A belt conveyor lies on top of a harvester's bunker and spreads sprouts along it; this is its right-hand side member, which also keeps the crop on the belt. All positions count from the drive drum's axis. The tail roller's axis is at 2,525 mm, and an end plate 200 mm high, centred on the axes, reaches 100 mm inward from each axis. Two bunker beams carry the conveyor at 516 and 1,584 mm, their tops 100 mm below the axes. The belt's face is 59 mm above the axes, and the member's inner face must lie 145 mm from the belt's middle. Two deflector plates stand on its upper edge. The belt's peak pull puts 4.4 kN of compression into it, and the overhanging tail adds about 500 N. It lives in rain and wet crop. Six a year.

The geometry sets the depth here, not strength. From the bunker beams up to a useful edge over the belt I need about 200, so I take a channel 200 × 30 × 4 in S235, with its back towards the belt.

Its foot then rests on the beams, 100 below the axes, and its top stands 41 above the belt's face as a kerb. The flanges point outward, so the crop meets a smooth wall, and the upper flange gives the deflector plates a flat seat 22 wide.

It is 2,325 long and butts against both end plates, which have the same height.

The stresses are low: 4.4 kN over 1,008 mm² is 4 MPa, and 500 N at the 941 overhang gives about 10 MPa in bending. The 4 mm wall is chosen for welding and knocks. No merchant stocks this channel, so it is folded from 4 mm sheet. With an inside radius of 4 the bends are 8 outside, where the program draws square corners, and 22 of the upper flange's 30 stay flat for the deflector plates. It has no holes, and is painted after welding.

CAD program (build123d, mm):

```python
"""Spreader side. z runs along it from its drive end, which lies 100 from the drum's axis toward the tail;
x points up from the height of the axes, and y outward from the face beside the belt."""

from math import cos, radians, sin
from build123d import *

UNDER = (Align.CENTER, Align.CENTER, Align.MAX)
SIDE = ("channel", 200, 30, 4)
CHEEK = 100
SPREADER_L = 2525


def profile(size):
    """A section, a channel's with square corners: ("box", w, h, wall), ("tube", d, wall), ("channel", w, h, wall), ("angle", w, h, wall) or ("rect", w, h)."""
    kind, w, *rest = size
    h, wall = rest[0], rest[-1]
    with BuildSketch(mode=Mode.PRIVATE) as sketch:
        if kind == "box":
            RectangleRounded(w, h, 1.5 * wall)
            RectangleRounded(w - 2 * wall, h - 2 * wall, 0.5 * wall, mode=Mode.SUBTRACT)
        elif kind == "tube":
            Circle(w / 2)
            Circle(w / 2 - wall, mode=Mode.SUBTRACT)
        elif kind == "channel":
            Rectangle(w, h, align=(Align.CENTER, Align.MIN))
            with Locations((0, wall)):
                Rectangle(w - 2 * wall, h, align=(Align.CENTER, Align.MIN), mode=Mode.SUBTRACT)
        elif kind == "angle":
            Polygon((0, 0), (w, 0), (w, wall), (wall, wall), (wall, h), (0, h), align=None)
        else:
            Rectangle(w, h)
    return sketch.sketch


size = SIDE
length = SPREADER_L - 2 * CHEEK
start = 0
end = 0
holes = ()

with BuildPart() as piece:
    with BuildSketch(Plane.XY.offset(-size[1])):
        add(profile(size))
    extrude(amount=length + 2 * size[1])
    for z, mitre, keep in ((0, start, Keep.TOP), (length, end, Keep.BOTTOM)):
        split(bisect_by=Plane((0, 0, z), z_dir=(-sin(radians(mitre)), 0, cos(radians(mitre)))), keep=keep)
    for mouth, d, depth in holes:
        with Locations(mouth):
            Cylinder(d / 2, depth, align=UNDER, mode=Mode.SUBTRACT)

result = piece.part
```
